Four wheels carry a small tracked robot. Two are driven through a gear and two only follow; one shaft design should serve all. That makes 240,000 a year.

Distances run outwards along the shaft from the robot's middle plane.
- A fixed block ends at 2.2 mm; a wheel cover closes the outer end at 31 mm.
- Sintered bronze bushes: 2 mm bore from 3.8 to 6.8, and 4 mm bore from 18.9 to 22.9.
- Gear: 7.1 to 12.6, pressed on, bore 2.92 mm with a flat 1.0 mm from the axis.
- Wheel: 23.1 to 27.9, bore 3.92 mm with a flat 1.5 mm from the axis. It is pressed on from outside and must not work off.
- Torque up to 0.064 N m. In the worst case one wheel takes 100 N across the shaft, at 25 mm.
- Hair and grit get near the outer bush.

The worst load decides the material. With 100 N at 25 mm, the inner bush reacts with about 26 N, and the 3 mm part bends most just inside the outer bush: 26 × 12.8 / 2.55 = 130 MPa. No common unfilled plastic stands that. Stainless 420 does easily, and it can be hardened against grit, with the running faces ground.

The shaft is turned from bar in steps of 4, 3 and 2 mm, each 0.04 under size, so it runs free in the bushes and is still a light press in gear and wheel. Gear and inner bush go on from the inner end. A short cone joins the 4 and 3 mm parts, where the stress is highest. Milled flats carry the torque to gear and wheel. On the following wheels the gear's flat stays unused, which costs less than a second part.

Two grooves take standard retaining clips: a 1.5 mm one behind the inner bush, which holds the shaft in, and a 2.3 mm one outside the wheel. The ends lie at 2.35 and 29.85 mm, clear of block and cover.

CAD program (CadQuery, mm):

```python
"""Axle. It stands along z, wheel end up; z = 0 is its inner end, 2.35 mm out from the robot's middle plane."""

import cadquery as cq

STUB_D, AXLE_D, JOURNAL_D, AXLE_PLAY, FLAT_DEPTH = 4, 3, 2, 0.04, 0.5
CLIP_D = 1.5
CLIP_GROOVE = 0.45
CLIP_LAND = 0.8
WHEEL_CLIP_D = 2.3
WHEEL_CLIP_GROOVE = 0.65
WHEEL_CLIP_LAND = 1.2
CLIP_X, SHOULDER_X, GEAR_SEAT_X, STUB_X, WHEEL_SEAT_X, WHEEL_CLIP_X = 3.15, 7.1, 12.6, 18.6, 23.1, 28
AXLE_X, AXLE_END_X = CLIP_X - CLIP_LAND, WHEEL_CLIP_X + WHEEL_CLIP_GROOVE + WHEEL_CLIP_LAND

stub, r, journal = ((d - AXLE_PLAY) / 2 for d in (STUB_D, AXLE_D, JOURNAL_D))
shoulder, step, tip, length = (x - AXLE_X for x in (SHOULDER_X, STUB_X, WHEEL_CLIP_X, AXLE_END_X))
axle = (
    cq.Workplane("XZ")
    .polyline([(0, 0), (journal - 0.2, 0), (journal, 0.2), (journal, shoulder), (r - 0.2, shoulder), (r, shoulder + 0.2), (r, step - stub + r), (stub, step),
               (stub, tip - 0.4), (stub - 0.4, tip), (r, tip), (r, length - 0.2), (r - 0.2, length), (0, length)])
    .close()
    .revolve(360, (0, 0), (0, 1))
)
for d, z, w in ((CLIP_D, CLIP_LAND, CLIP_GROOVE), (WHEEL_CLIP_D, tip, WHEEL_CLIP_GROOVE)):  # grooves for the two clips
    axle = axle.cut(cq.Workplane("XY", origin=(0, 0, z)).circle(d / 2 + 1).circle(d / 2).extrude(w))
for d, z0, z1 in ((AXLE_D, shoulder, GEAR_SEAT_X - AXLE_X), (STUB_D, WHEEL_SEAT_X - AXLE_X, tip)):  # flats for gear and wheel
    axle = axle.cut(cq.Workplane("XY", origin=(d / 2 - FLAT_DEPTH, 0, z0)).box(1, d, z1 - z0, centered=(False, True, False)))

result = axle
```
